The frame of a hand-driven rotary table for milling machines stands on its sole or lies on its back, and 1,500 are needed a year. Measured from the back face and the table's axis, it carries a 200 mm turning table on a flat face at 68 mm, a taper bearing of 68 mm outside diameter whose front face is at 45 mm, and a 35 mm worm sleeve that lies crosswise, 47 mm from the back and 66 mm below the axis, entering from a face 120 mm to one side. The worm wheel under the table is 117.5 mm across, two M8 clamp bolts pull at 108 mm radius with 3.1 kN each, and the sole is 135 mm below the axis. Both resting faces need a 12 mm keyway and room for M10 bolts; the work weighs 500 N standing or 1,000 N lying, among chips and coolant.

The body has to be stiff, hollow and true on several faces, so it is sand cast in grey iron and then machined. Draft is 1.5 degrees and machined faces carry 2.5 mm of stock.

The drum's wall is about 17 mm thick and ends in the ring seat, directly under the table's rim. The bearing sits in a boss with 10 mm of wall, bored from behind, so the load seats its outer ring against a shoulder. A trough round the worm holds oil in both attitudes.

The foot is 22 mm thick at its two 11 mm slots; a lug opposite has a 12 mm slot for use lying down. Two pockets in the back give strap clamps a ledge at the heel, where the foot has no bolt slots. Local bosses widen the rim to about 119 mm radius so that the whole heel of each clamp is supported.

The part in CadQuery (millimetres):

```python
"""Body, drawn lying on its back: z runs from the back face along the table's axis, y from the sole toward the lug."""

import math

import cadquery as cq

PITCH = {3: 0.5, 4: 0.7, 5: 0.8, 6: 1, 8: 1.25, 10: 1.5}
DRILL_POINT = 140
DRAFT, STOCK, BLEND = 1.5, 2.5, 3
SLIP = 0.02
EDGE = 0.5
CENTRE_HEIGHT, WIDTH = 135, 204
FOOT_T, FOOT_Z, FOOT_RELIEF_R = 22, 99, 123
FOOT_SLOT_X, FOOT_SLOT_Z, FOOT_SLOT_L, FOOT_SLOT_W = 69, 87, 24, 11  # for M10 bolts
POCKET_X, POCKET_Y, POCKET_L, POCKET_W, POCKET_DEEP = 52, -108, 76, 26, 45  # they take strap clamps at the heel
FLANGE_R, FLANGE_T = 113, 11
LUG_W, LUG_TOP, LUG_SLOT_Y, LUG_PAD_W, LUG_PAD_T = 80, 130, 120, 25, 14
SEAT_Z = 68
BLOCK_Z = 75
SEAT_R = 103
CAVITY_R, FLOOR_T, BEARING_R, BEARING_Z, BEARING_SHOULDER_D = 84, 10, 44, 50, 61
RECESS_D = 68
RECESS_Z = 45
TROUGH_X, TROUGH_Y, TROUGH_R, TROUGH_LIP_Z, TROUGH_D, TROUGH_START, TROUGH_END = 29, -28, 62, 42, 28, 24, 18  # the worm's oil bath
OIL_R, OIL_D, OIL_DEEP = 91, 3, 1  # oil groove in the seat
BOSS_END, BOSS_Y, BOSS_R = 120, (-97, -37), 27.5
KEY_W = 12
KEYWAY_DEEP = 3
KEY_Y, FOOT_KEY_Z, KEY_TAP = 92, (15, 62), (4, 9)
OILER_D, OILER_L, OILER_X = 6, 6, 90
POINTER_X = 98.5
POINTER_Y = -8
POINTER_Z = 58.5
POINTER_L = 27
POINTER_W = 18
POINTER_HOLES = 13
POINTER_TAP = (3, 6)
POINTER_FLAT_END = 5
PLATE_ANGLE = 134
PLATE_PIN_ANGLE = 12.5
PLATE_Z = 47
PLATE_T = 0.5
PLATE_PIN = (2, 5)
TABLE_D = 200
MODULE = 1.25
TEETH = 90
WORM_PD = 17.5
SLEEVE_Z = 47  # lying, the handwheel clears the machine's table
ECCENTRIC = 3
MESH_ANGLE = 20
SLEEVE_D = 35
STOP_X = 76
STOP_OFFSET = 12.8
STOP_TAP = (6, 22)
STOP_MOUTH = (8, 18)
LIMIT_SCREW_R = 22.8
LIMIT_TAP = (3, 8)
LOCK_X = 103
LOCK_THREAD = 8
CLAMP_R, CLAMP_ANGLES = 108, (160, -20)
CLAMP_W, CLAMP_H, CLAMP_BOSS_R, CLAMP_BOSS_Z, CLAMP_TAP = 24, 14.5, 121, 60, (8, 18)
CLAMP_HEEL = 8
REBATE_DEEP, REBATE_PLAY = 2, 0.1  # the heel stands in it, so that the block can't swivel
SLOPE = math.tan(math.radians(DRAFT))
WHEEL_R = MODULE * TEETH / 2
THROW = ECCENTRIC * math.cos(math.radians(MESH_ANGLE)), ECCENTRIC * math.sin(math.radians(MESH_ANGLE))  # from here the worm swings clear of the wheel's throat
WORM_Y = -WHEEL_R - WORM_PD / 2
SLEEVE_Y = WORM_Y - THROW[1]
REBATE_R = CLAMP_R + CLAMP_HEEL - REBATE_PLAY
PLATE_R = TABLE_D / 2 + (SEAT_Z - PLATE_Z) * SLOPE
SLEEVE_AXIS = cq.Plane((0, SLEEVE_Y, SLEEVE_Z), (0, 0, 1), (-1, 0, 0))
POINTER_SEAT = cq.Plane((-POINTER_X, POINTER_Y, POINTER_Z), (0, 0, 1), (-1, 0, 0))


def radial(r, angle, z):
    """A place on a cylinder, with its z pointing outward."""
    return cq.Location((0, 0, z), (0, 0, 1), angle) * cq.Location((r, 0, 0), (0, 1, 0), 90)


def turned(*corners):
    """A turned piece, from the corners of its half section: (diameter, z) or (diameter, z, radius)."""
    points = [(d / 2, z) for d, z, *_ in corners]
    section = cq.Sketch().polygon(points + points[:1])
    for d, z, radius in (c for c in corners if len(c) == 3):
        section = section.reset().vertices(cq.selectors.NearestToPointSelector((d / 2, z, 0))).fillet(radius)
    return cq.Workplane("XZ").placeSketch(section.reset()).revolve(360, (0, 0, 0), (0, 1, 0))


def rod(d, z0, z1):
    return cq.Workplane("XY", origin=(0, 0, z0)).circle(d / 2).extrude(z1 - z0)


def slab(xs, ys, zs):
    return cq.Workplane("XY", origin=(xs[0], ys[0], zs[0])).box(
        xs[1] - xs[0], ys[1] - ys[0], zs[1] - zs[0], centered=False
    )


def point_length(d, point=DRILL_POINT):
    return d / 2 / math.tan(math.radians(point / 2))


def tap_drill(d, depth):
    return round(d - PITCH[d], 1), depth + 3 * PITCH[d]


def drilled(d, depth):
    return (
        cq.Workplane("XZ")
        .polyline([(0, 0), (d / 2, 0), (d / 2, -depth), (0, -depth - point_length(d))])
        .close()
        .revolve(360, (0, 0, 0), (0, 1, 0))
    )


def tapped(d, depth):
    return drilled(*tap_drill(d, depth)).union(rod(d, -depth, 0))


def cut_at(body, tool, places):
    """Cut the same tool at each of the places."""
    for place in places:
        body = body.cut(cq.Workplane(obj=tool.val().moved(place)))
    return body


def drafted_block(xs, ys, top, rounded=None):
    """A part of the casting that rises from the parting, where its sizes hold."""
    length, width, height = xs[1] - xs[0], ys[1] - ys[0], top + STOCK
    lean = height * SLOPE
    block = cq.Workplane("XZ", origin=(xs[0], ys[1], -STOCK)).wedge(
        length, height, width, lean, lean, length - lean, width - lean, centered=False
    )
    if rounded:
        block = block.edges(">Z").edges(rounded).fillet(BOSS_R)
    return block


def worm_housing():
    """The foot, the block above it and the boss of the worm."""
    sides, sole = (-WIDTH / 2, WIDTH / 2), -CENTRE_HEIGHT - STOCK - FOOT_Z * SLOPE
    housing = drafted_block(sides, (sole, BOSS_Y[1]), BLOCK_Z, rounded=">Y").union(
        drafted_block(sides, (sole, FOOT_T + FOOT_Z * SLOPE - CENTRE_HEIGHT), FOOT_Z + STOCK)
    )
    housing = housing.edges(
        cq.selectors.NearestToPointSelector((0, FOOT_T - CENTRE_HEIGHT, BLOCK_Z))
    ).fillet(BLEND)
    housing = housing.edges().filter(
        lambda e: abs(e.Center().x) > CAVITY_R and 0 < e.Center().z < FOOT_Z and e.Center().y > -CENTRE_HEIGHT
    ).fillet(2)
    return housing.union(
        drafted_block((-BOSS_END - STOCK - BLOCK_Z * SLOPE, -CAVITY_R), BOSS_Y, BLOCK_Z, rounded="<Y or >Y")
    )


def clamp_bosses():
    """They lean out over the flange's rim, to carry the whole heel of each block."""
    plan = (
        cq.Sketch()
        .circle(TABLE_D / 2 + SEAT_Z * SLOPE)
        .rect(2 * CLAMP_BOSS_R, CLAMP_W + 4)
        .clean()
        .vertices()
        .fillet(BLEND + 1)
        .reset()
    )
    return (
        cq.Workplane("XY", origin=(0, 0, -STOCK))
        .placeSketch(plan)
        .extrude(SEAT_Z + 2 * STOCK, taper=DRAFT)
        .cut(turned((2 * FLANGE_R - 12, -STOCK), (3 * FLANGE_R, -STOCK), (3 * FLANGE_R, CLAMP_BOSS_Z), (2 * CLAMP_BOSS_R, CLAMP_BOSS_Z)))
        .rotate((0, 0, 0), (0, 0, 1), CLAMP_ANGLES[0])
    )


def gear_cavity():
    """With the room for the table, less the trough round the worm."""
    seat = SEAT_Z + STOCK
    trough = drafted_block((-CAVITY_R, TROUGH_X), (-OIL_R, TROUGH_Y), seat).cut(
        turned((0, TROUGH_LIP_Z), (2 * TROUGH_R, TROUGH_LIP_Z, 2), (2 * TROUGH_R + 2, seat), (0, seat))
    )
    cavity = turned((2 * BEARING_R + 3, FLOOR_T, 4), (2 * CAVITY_R - 4, FLOOR_T, 4), (2 * CAVITY_R, seat), (TABLE_D + 1, seat),
                    (TABLE_D + 2, BLOCK_Z), (2 * FOOT_RELIEF_R - 1, BLOCK_Z, BLEND), (2 * FOOT_RELIEF_R + 1, FOOT_Z + STOCK),
                    (0, FOOT_Z + STOCK), (0, BEARING_Z), (2 * BEARING_R, BEARING_Z, 2))
    return cavity.cut(trough).edges("%LINE").edges("<Z").fillet(1.5)


def back_pockets():
    plan = (
        cq.Sketch()
        .push([(-POCKET_X, POCKET_Y), (POCKET_X, POCKET_Y)])
        .rect(POCKET_L, POCKET_W)
        .reset()
        .vertices()
        .fillet(2 * BLEND)
        .reset()
    )
    pockets = cq.Workplane("XY", origin=(0, 0, -STOCK)).placeSketch(plan).extrude(POCKET_DEEP, taper=DRAFT)
    recess = cq.Workplane("XY", origin=(0, 0, -STOCK)).circle(RECESS_D / 2 - STOCK).extrude(POCKET_DEEP, taper=DRAFT)
    return pockets.edges(">Z").fillet(BLEND), recess.edges(">Z").fillet(BLEND)


def body_casting():
    flange = (
        cq.Sketch()
        .circle(FLANGE_R)
        .push([(0, LUG_TOP / 2)])
        .rect(LUG_W, LUG_TOP)
        .reset()
        .clean()
        .vertices(">>Y[-2]")
        .fillet(20)
        .reset()
        .vertices(">Y")
        .fillet(4)
        .reset()
    )
    casting = (
        cq.Workplane("XY", origin=(0, 0, -STOCK))
        .placeSketch(flange)
        .extrude(FLANGE_T + STOCK, taper=DRAFT)
        .edges(">Z")
        .fillet(2)
    )
    drum = turned((0, 0), (TABLE_D + 18, 0), (TABLE_D + 18, FLANGE_T), (TABLE_D + 2 * (SEAT_Z - FLANGE_T) * SLOPE, FLANGE_T, 5),
                  (TABLE_D - 2 * STOCK * SLOPE, SEAT_Z + STOCK), (0, SEAT_Z + STOCK))
    pad_l = LUG_TOP - LUG_SLOT_Y + LUG_PAD_W / 2
    pad = cq.Sketch().rect(LUG_PAD_W, pad_l).vertices("<Y").fillet(LUG_PAD_W / 2 - 0.5).reset()
    lug_pad = (
        cq.Workplane("XY", origin=(0, LUG_TOP - pad_l / 2, -STOCK))
        .placeSketch(pad)
        .extrude(LUG_PAD_T + 2 * STOCK, taper=DRAFT)
    )
    casting = casting.union(drum).union(lug_pad).union(worm_housing())

    corners = [cq.Vertex.makeVertex(-TABLE_D / 2, y, SLEEVE_Z / 2) for y in BOSS_Y]
    edges = [min(casting.edges().vals(), key=corner.distance) for corner in corners]
    casting = casting.newObject(edges).fillet(BLEND)

    casting = casting.union(clamp_bosses()).cut(gear_cavity())
    for pocket in back_pockets():
        casting = casting.cut(pocket)
    return casting


def clamp_pad():
    pad = cq.Sketch().rect(CLAMP_W + 2, CLAMP_W + 10).vertices().fillet(10.5).reset()
    return cq.Workplane("XY", origin=(CLAMP_R + 3, 0, SEAT_Z)).placeSketch(pad).extrude(CLAMP_H)


def key_seats():
    return [cq.Location((0, y, KEYWAY_DEEP), (1, 0, 0), 180) for y in (-KEY_Y, KEY_Y)]


def foot_key_seats():
    return [cq.Plane.named("XZ", (0, KEYWAY_DEEP - CENTRE_HEIGHT, z)).location for z in FOOT_KEY_Z]


def stop_holes():
    return [cq.Location((-STOP_X, SLEEVE_Y + side * STOP_OFFSET, 0), (1, 0, 0), 180) for side in (1, -1)]


def pointer_holes():
    return [POINTER_SEAT.location * cq.Location((0, side * POINTER_HOLES / 2, 0)) for side in (-1, 1)]


def plate_holes():
    return [radial(PLATE_R + PLATE_T, PLATE_ANGLE + side * PLATE_PIN_ANGLE, PLATE_Z) for side in (-1, 1)]


def limit_screws():
    return [
        SLEEVE_AXIS.location * cq.Location((0, 0, BOSS_END), (0, 0, 1), a) * cq.Location((LIMIT_SCREW_R, 0, 0))
        for a in (45, 135, 225, 315)
    ]


far = 150
body = body_casting().intersect(slab((-BOSS_END, far), (-CENTRE_HEIGHT, far), (0, FOOT_Z)))

# seat and clamps
body = body.cut(rod(2 * SEAT_R, SEAT_Z, FOOT_Z))
rebate = slab((REBATE_R, far), (-CLAMP_W / 2 - 2, CLAMP_W / 2 + 2), (SEAT_Z - REBATE_DEEP, SEAT_Z))
clamp_hole = tapped(*CLAMP_TAP).translate((CLAMP_R, 0, SEAT_Z))
for a in CLAMP_ANGLES:
    for tool in (clamp_pad(), rebate, clamp_hole):
        body = body.cut(tool.rotate((0, 0, 0), (0, 0, 1), a))
body = body.cut(slab((-LUG_W / 2, LUG_W / 2), (LUG_SLOT_Y - LUG_PAD_W / 2, far), (LUG_PAD_T, FOOT_Z)))

# bearing, recess and oil groove
body = body.cut(rod(BEARING_SHOULDER_D, 0, BEARING_Z))
body = body.cut(rod(RECESS_D - SLIP, 0, RECESS_Z))
body = body.cut(turned((0, 0), (RECESS_D + 2, 0), (RECESS_D - 2, 2), (0, 2)))
body = body.cut(
    cq.Workplane("XZ")
    .moveTo(OIL_R, SEAT_Z - OIL_DEEP + OIL_D / 2)
    .circle(OIL_D / 2)
    .revolve(360, (0, 0, 0), (0, 1, 0))
)

# keyways and bolt slots
body = body.cut(slab((-KEY_W / 2, KEY_W / 2), (-far, far), (0, KEYWAY_DEEP)))
body = body.cut(slab((-KEY_W / 2, KEY_W / 2), (-far, KEYWAY_DEEP - CENTRE_HEIGHT), (0, FOOT_Z)))
body = body.cut(
    cq.Workplane("XY", origin=(0, LUG_TOP, 0))
    .slot2D(2 * (LUG_TOP - LUG_SLOT_Y) + KEY_W, KEY_W, 90)
    .extrude(LUG_PAD_T)
)
body = body.cut(
    cq.Workplane("XZ", origin=(0, -CENTRE_HEIGHT, 0))
    .pushPoints([(-FOOT_SLOT_X, FOOT_SLOT_Z), (FOOT_SLOT_X, FOOT_SLOT_Z)])
    .slot2D(FOOT_SLOT_L, FOOT_SLOT_W)
    .extrude(-FOOT_T - 2)
)
body = cut_at(body, tapped(*KEY_TAP), key_seats() + foot_key_seats())

# worm sleeve
body = cut_at(body, rod(SLEEVE_D, TROUGH_START, BOSS_END), [SLEEVE_AXIS.location])
body = cut_at(body, rod(TROUGH_D, -TROUGH_END, TROUGH_START), [SLEEVE_AXIS.location])
body = cut_at(body, tapped(*LIMIT_TAP), limit_screws())
body = body.cut(rod(LOCK_THREAD, SLEEVE_Z, BLOCK_Z).translate((-LOCK_X, SLEEVE_Y, 0)))
oiler = cq.Location((-OILER_X, SLEEVE_Y, BLOCK_Z))
body = cut_at(body, drilled(OILER_D, OILER_L + 1), [oiler])
body = cut_at(body, drilled(OIL_D, BLOCK_Z - SLEEVE_Z), [oiler])
body = cut_at(body, drilled(*STOP_MOUTH), stop_holes())
body = cut_at(body, tapped(*STOP_TAP).translate((0, 0, -STOP_MOUTH[1])), stop_holes())

# pointer and plate
body = body.cut(
    cq.Workplane(
        "YZ",
        origin=(-POINTER_X, (POINTER_FLAT_END - POINTER_L) / 2, POINTER_Z - POINTER_W / 2 - EDGE + 10),
    )
    .slot2D(POINTER_L + POINTER_FLAT_END + 20, 20)
    .extrude(-STOCK)
)
body = cut_at(body, tapped(*POINTER_TAP), pointer_holes())
body = cut_at(body, drilled(PLATE_PIN[0], PLATE_PIN[1] + 1.5), plate_holes())

result = body
```
